Two of these tie a lever's tail to a fixed lug under a hand press; they work side by side, in tension. That makes 6,000 a year.

Pin centres are 88.0 mm apart. At each end an M6 screw clamps the piece against the end of a bronze spacer, 8.9 mm in diameter. A 12 mm washer or a 10.5 mm screw head bears on its outer side. The spacer turns in the lever or the lug, so this piece doesn't turn on its screw.

The worst pull is 370 N on each. The links swing about 29° with every stroke, some 330 strokes an hour.

A sheet trough passes 12 mm above the pins in the resting position, and the rear pin comes down to 20 mm above the bench. Juice drips on everything here, and cooks wipe round it by hand.

This is a plain tension strap, so it can be a flat stamping: 3 mm 304 stainless, with both holes and the outline punched in one stroke. That keeps the hole distance the same on every piece, and the two links of a pair share the load. Tumbling takes off the burrs that would cut a wiping hand.

The strap is 16 mm wide with fully rounded ends. That supports the 12 mm washer all round, and its 8 mm end radius stays clear of the trough and the bench. The holes are 6.2 mm, a clearance fit on the M6 screws, since the joint turns on the spacer and not here.

Strength isn't the limit. Beside a hole, (16 - 6.2) x 3 = 29 mm² carries 370 N, which is 13 MPa. The thickness serves stiffness and a firm clamp.

The model, in CadQuery:

```python
"""Link."""

from math import dist
import cadquery as cq

LUG_X = 9
LUG_Z = 60
TAIL_X = 97
TAIL_Z = 62
PIVOT = 6.2
LINK_W, LINK_T = 16, 3
TAIL_PIN = (TAIL_X, TAIL_Z)
LUG_PIN = (LUG_X, LUG_Z)
LINK = dist(LUG_PIN, TAIL_PIN)

link = (
    cq.Workplane("XY")
    .slot2D(LINK + LINK_W, LINK_W)
    .pushPoints([(-LINK / 2, 0), (LINK / 2, 0)])
    .circle(PIVOT / 2)
    .extrude(LINK_T / 2, both=True)
)

result = link
```
